Hoses reach the tip of a telescopic boom in two energy chains, one on each side. This part is the shelf on which a chain's moving end is fixed, and one design should fit either side.

Distances are from the boom's centre plane and, rearward, from the tilt pivot. An upright steel plate, outer face at 60.3 mm, carries the shelf at the front, but reaches its height only up to 277 mm. A 30 mm wide hanger comes down beside it at 495 mm. The chain is 80 mm wide, centred at 125 mm, and its end link has two M5 threads facing down, 54 mm apart, at 505 mm. A sheet hood 94 mm wide covers the chain from 256 to 539 mm.

Chain and hoses load the shelf with about 100 N, outdoors. The yearly number is 100.

Two sides with one drawing call for a flat plate with no bends or countersinks: turned over, it fits the other side. It is S355, 6.35 mm thick and cut by laser. A load of 100 N hardly stresses it, and the thickness suits welding to the heavy upright plate.

The shelf runs from 250 to 545 mm behind the pivot and from the upright plate out to 178 mm. That leaves a 6 mm ledge round the hood's front, rear and outer edge, where its weld can lie. The inner edge is straight for the weld to the upright at the front, and the hanger holds the rear. The outer corners have a 6 mm radius, as hoses and hands pass there.

Two 5.5 mm holes, 54 mm apart, take M5 screws from below into the chain's end link. They are drilled.

CAD program (CadQuery, mm):

```python
"""Chain deck. One for each chain, welded to the upright plate's side at the front and to a hanger at the rear."""

import cadquery as cq

T6 = 6.35
T19 = 19.05
CLEAR = {3: 3.4, 4: 4.5, 5: 5.5, 6: 6.6, 8: 9, 10: 11, 12: 13.5, 16: 17.5}  # clearance holes
INNER = (82.55, 114.3)
CHAIN_Y = 125
SUPPORT_W = 94
PIPE_PITCH = 27
TRAY_SCREWS = 2 * PIPE_PITCH
NECK_Y = INNER[0] / 2
DECK_X = (250, 545)
DECK_Y = (NECK_Y + T19, CHAIN_Y + SUPPORT_W / 2 + 6)
CHAIN_HEAD_X = 505

deck = (
    cq.Workplane("XY", origin=(DECK_X[0], DECK_Y[0], 0))
    .box(DECK_X[1] - DECK_X[0], DECK_Y[1] - DECK_Y[0], T6, centered=(False, False, True))
    .edges("|Z and >Y")
    .fillet(6)
    .faces(">Z")
    .workplane(origin=(CHAIN_HEAD_X, CHAIN_Y, 0))
    .pushPoints([(0, -TRAY_SCREWS / 2), (0, TRAY_SCREWS / 2)])
    .hole(CLEAR[5])
)

result = deck
```
